An opal plastic ring glows round a robot's hand and must keep splashes off the LEDs behind it. It is 90 mm across and 8.4 mm tall, and is shut in between two metal faces 10 mm apart, round a skirt 78.96 mm across. Each end needs a seal.

Datum: the hand's axis. At the upper end the metal face reaches a diameter of 90, but the plastic touches only from 84 outward, because the LEDs need room inside. At the lower end the plastic is flat from 79.4 to 88, and the metal face ends at 86.

Screws draw the two faces together to a fixed stop, so the ring itself must not be crushed. 0 to 45 °C. With two in each arm, 800 a year; one pattern for both ends, please.

The plastic leaves 10 − 8.4 = 1.6 mm, or 0.8 at each end. A flat ring of 1 mm silicone sheet is squeezed by a fifth there, which seals at low force and spares the plastic.

One outline has to suit two different lands. The bore is 79 mm, so the skirt centres the gasket. The outside is 88 mm: wide enough to reach about 2 mm over the upper land, which only starts at 84, and still 1 mm inside the ring's edge. At the lower end it stands 1 mm past the metal, which does no harm.

A plain flat ring is cut from sheet with a steel-rule die, a cheap tool that 800 a year easily repay.

CAD program (CadQuery, mm):

```python
"""Light gasket."""

import cadquery as cq

LIGHT = dict(r=45, gasket=1)
SKIRT = dict(r=39.5)

LIGHT_GASKET = SKIRT["r"], LIGHT["r"] - 1

inner, outer = LIGHT_GASKET
result = cq.Workplane("XY").circle(outer).circle(inner).extrude(LIGHT["gasket"])
```
